Design the tube of a spring balancer that hangs beside a palletizing robot's arm.

- Inside run two nested springs, the outer one 210 across, and a piston whose guide strip is made for a bore of 220.
- An end plate closes each end. The plates' seats are 761 apart, and each plate has a centring spigot of 219.6, 6 long.
- The springs push on one plate while the arm pulls on the other, so up to 16.2 kN passes through the tube and both joints. The load never reverses.
- The arm's side passes 142 from the tube's axis.
- The bore is greased; outside there is dust, and the odd knock from a carton.
- The plates must come off for service, in a press.

Yearly need: 150.

Cold-drawn cylinder tube in S235 comes close to the finished form. It is faced to 761 mm, chamfered and ground inside, so that the guide strip runs on a smooth bore of 220 mm. The outer spring then has 5 mm of room all round.

The pull hardly loads the tube: 16.2 kN on 9,130 mm² is under 2 MPa. What sets the wall is the joint. I want the end plates screwed straight into the tube's ends, without welded flanges that could distort the bore. A wall of 12.5 mm leaves about 3 mm on each side of an M6 thread.

Eight threads at each end, 20 mm deep on a 232.5 mm circle, share the load at 2 kN a screw, or about 100 MPa. The outside is 245 mm, which keeps the tube about 20 mm from the arm. Chamfers at the bore's ends lead in the spigots and the guide strip.

The model, in CadQuery:

```python
"""Barrel."""

import math
import cadquery as cq

PITCH = {3: 0.5, 4: 0.7, 5: 0.8, 6: 1, 8: 1.25, 10: 1.5, 12: 1.75, 16: 2, 20: 2.5}


def tapped(screw, depth):
    """What a hole takes away, from its face at z = 0 downward."""
    pitch = PITCH[screw]
    core = round(screw - pitch + 0.01, 1)
    drilled = depth + math.ceil(3 * pitch)
    return (
        cq.Workplane("XZ")
        .polyline([
            (0, 0),
            (screw / 2, 0),
            (screw / 2, -depth),
            (core / 2, -depth),
            (core / 2, -drilled),
            (0, -drilled - 0.3 * core),
        ])
        .close()
        .revolve(360, (0, 0, 0), (0, 1, 0))
        .val()
    )


def around(face, d, count, start, hole):
    """A circle of screws."""
    return (
        cq.Workplane(face)
        .polarArray(d / 2, start, 360, count)
        .eachpoint(lambda place: hole.moved(place), useLocalCoordinates=True)
    )


BARREL_D = 245
BARREL_BORE = 220
BARREL_Z = (96, 857)
BARREL_SCREWS = (232.5, 8, 22.5)  # circle diameter, count, start angle

barrel = (
    cq.Workplane("XY", origin=(0, 0, BARREL_Z[0]))
    .circle(BARREL_D / 2)
    .circle(BARREL_BORE / 2)
    .extrude(BARREL_Z[1] - BARREL_Z[0])
)
barrel = barrel.edges("%CIRCLE").edges(cq.selectors.RadiusNthSelector(0)).chamfer(1)
barrel = barrel.edges("%CIRCLE").edges(cq.selectors.RadiusNthSelector(-1)).chamfer(0.5)

screw_hole = tapped(6, 20)
down = cq.Plane(origin=(0, 0, BARREL_Z[0]), xDir=(1, 0, 0), normal=(0, 0, -1))
up = cq.Plane(origin=(0, 0, BARREL_Z[1]), xDir=(1, 0, 0), normal=(0, 0, 1))

result = (
    barrel
    .cut(around(down, *BARREL_SCREWS, screw_hole))
    .cut(around(up, *BARREL_SCREWS, screw_hole))
)
```
